In a car charger's socket, this slide turns the push of a thumb button into the lift of the bolt that holds the plug. Positions are from the socket's axis and the panel's face: X toward the wall, Y up, depth inward.
- Button wedge: X −55 to −52. At rest its slanted top runs from Y 14.5 at depth 13 to Y 9.1 at depth 19. It goes in 5.5 mm and rises 0.9 mm per millimetre.
- Bolt: 3 mm thick, at X 0, depth 49, with a notch from Y 33.8 to 37.4. It must rise at least 3.6 mm.
- Guide channel: X −49.1 to −39.5, depth 13 to 21, guided between Y −56 and 7. A slot from Y −28 to 4.2 leads on inward.
- Socket well to clear: 28.6 mm radius, cut off flat on top at Y 21.6.
- Lock lever above: underside at Y 43 when locked, when it must block the slide. Unlocked, it tilts up 5° about X 26.
- A 5 mm coil spring at X −33, depth 49.5, presses down from the lever with 4 to 7 N.
- Switch plunger at X −41.5, Y −28, depth 31, held pressed at rest.
- −30 to 50 °C; 20,000 a year.

Button and bolt are over 50 mm apart and at different depths, so the latch is a bar in the guide channel, a riser through the slot and an arm round the well. It is injection moulded in acetal, which slides easily on other plastics.

A slanted face on the bar matches the wedge, so the full stroke lifts it 5.5 × 0.9 = 4.95 mm. The bolt needs 3.6 mm, which leaves 1.35 mm for play and flex.

The spring pushes 20.5 mm to one side of the wedge and some 30 mm deeper, and tries to tilt the latch both ways. The bar is 72 mm long for that reason: 7 × 20.5 / 60 = 2.4 N on the guides sideways and 7 × 30 / 60 = 3.5 N in depth. Each acts at both ends of the bar, so with a friction of 0.25 they hold back 2 × 0.25 × (2.4 + 3.5) = 3 N of the spring's 7 N, too little to jam it.

The arm is 3 mm thick and ends in a 3.3 mm finger in the bolt's notch. Its top edge stands 0.4 mm under the locked lever, so the button can't lift it. Toward the bolt that edge slopes down, or it would hit the raised lever near its pivot. The riser's lower edge works the switch.

The part in CadQuery (millimetres):

```python
"""Plug latch. A bar behind the panel, a riser through the slot, and an arm round the well that carries the plug's bolt.
Z points outward from the panel's face, so depths are negative."""

import cadquery as cq

WALL, DRAFT, PLAY = 3, 0.6, 0.3
RECESS_Z = -10
BACK, SHELF = RECESS_Z - WALL, -21  # front and back of the guide channel
SPRING_D = 5
WEDGE_Y = (8, 14.5)
WEDGE_RISE = 0.9
LEG_X = (-55.5, -51.5)
WELL_RIM = -39
CASE = 2.5
PLUG_BOLT = (0, 15.4, WELL_RIM - 10)  # its tip
BOLT_NOTCH = (18.4, 22)
BAR_X, BAR_Y, BAR_Z = (-49, -39.8), (-56, 15.8), (SHELF + 0.2, BACK - 0.2)  # plug latch
RISER_Y, ARM_Z = (-28, -1), (PLUG_BOLT[2] - 2, PLUG_BOLT[2] + 1)
LEVER_Y = (43, 54)
LATCH_SPRING_AT = (-33, 30.8, sum(ARM_Z) / 2)


def about(size, middle=0):
    return middle - size / 2, middle + size / 2


def grown(span, by):
    return span[0] - by, span[1] + by


def block(xs, ys, zs, draft=DRAFT):
    """A rectangle at the first level, narrowing toward the second."""
    return (
        cq.Workplane("XY", origin=(sum(xs) / 2, sum(ys) / 2, zs[0]))
        .rect(xs[1] - xs[0], ys[1] - ys[0])
        .extrude(zs[1] - zs[0], taper=draft)
    )


def wedge_y(z):
    return WEDGE_Y[1] + (z - BACK) * WEDGE_RISE


riser, top = BAR_X[1] - 1.45, LEVER_Y[0] - 0.4
finger = (PLUG_BOLT[1] + BOLT_NOTCH[0] + PLAY, PLUG_BOLT[1] + BOLT_NOTCH[1])
x, y, z = LATCH_SPRING_AT

latch = block(BAR_X, BAR_Y, BAR_Z)
for ys in ((BAR_Y[0] + 2, -34), (-32, -10), (-8, BAR_Y[1] - 2)):
    latch = latch.cut(block(grown(BAR_X, -2.3), ys, (BAR_Z[1], BAR_Z[0] + CASE)))

# the button's wedge lifts this
wedge_x = (LEG_X[0], BAR_X[0] + 1)
wedge = (
    cq.Workplane("YZ", origin=(wedge_x[0], 0, 0))
    .polyline([
        (wedge_y(BAR_Z[0]), BAR_Z[0]),
        (wedge_y(BAR_Z[1]), BAR_Z[1]),
        (BAR_Y[1] - 0.2, BAR_Z[1]),
        (BAR_Y[1] - 0.1, BAR_Z[0]),
    ])
    .close()
    .extrude(wedge_x[1] - wedge_x[0])
    .intersect(block(wedge_x, BAR_Y, BAR_Z))
)
latch = latch.union(wedge).cut(
    block((LEG_X[0] + 1.5, BAR_X[0] - 0.5), (WEDGE_Y[1] - 2.5, BAR_Y[1] - 1.7), (BAR_Z[0], BAR_Z[0] + 3.5))
)

latch = latch.union(
    block(about(WALL), RISER_Y, (1, ARM_Z[0] - BAR_Z[0] + PLAY))
    .rotate((0, 0, 0), (0, 1, 0), -2 * DRAFT)
    .translate((riser, 0, BAR_Z[0]))
)

# its top edge stands under the lock lever
arm = (
    cq.Workplane("XY", origin=(0, 0, ARM_Z[0]))
    .polyline([
        (riser, RISER_Y[0] + 0.5), (-35, RISER_Y[0] + 0.5), (-29.5, -10), (-29.5, 10),
        (-21, 23), (-7, 23), (-7, 31), (-2, 31), (-2, finger[0]), (2.5, finger[0]),
        (2.5, finger[1]), (-2, finger[1]), (-28, top), (BAR_X[1] + PLAY, top),
        (BAR_X[1] + PLAY, RISER_Y[1] - 0.5), (riser, RISER_Y[1] - 0.5),
    ])
    .close()
    .extrude(ARM_Z[1] - ARM_Z[0])
    .cut(block(about(SPRING_D + 1, x), (y, top), ARM_Z, draft=0))
)
latch = latch.union(arm)
latch = latch.union(block(about(2.6, x), (y, top - 0.5), about(2.6, z), draft=0))  # pilot of the spring

result = latch
```
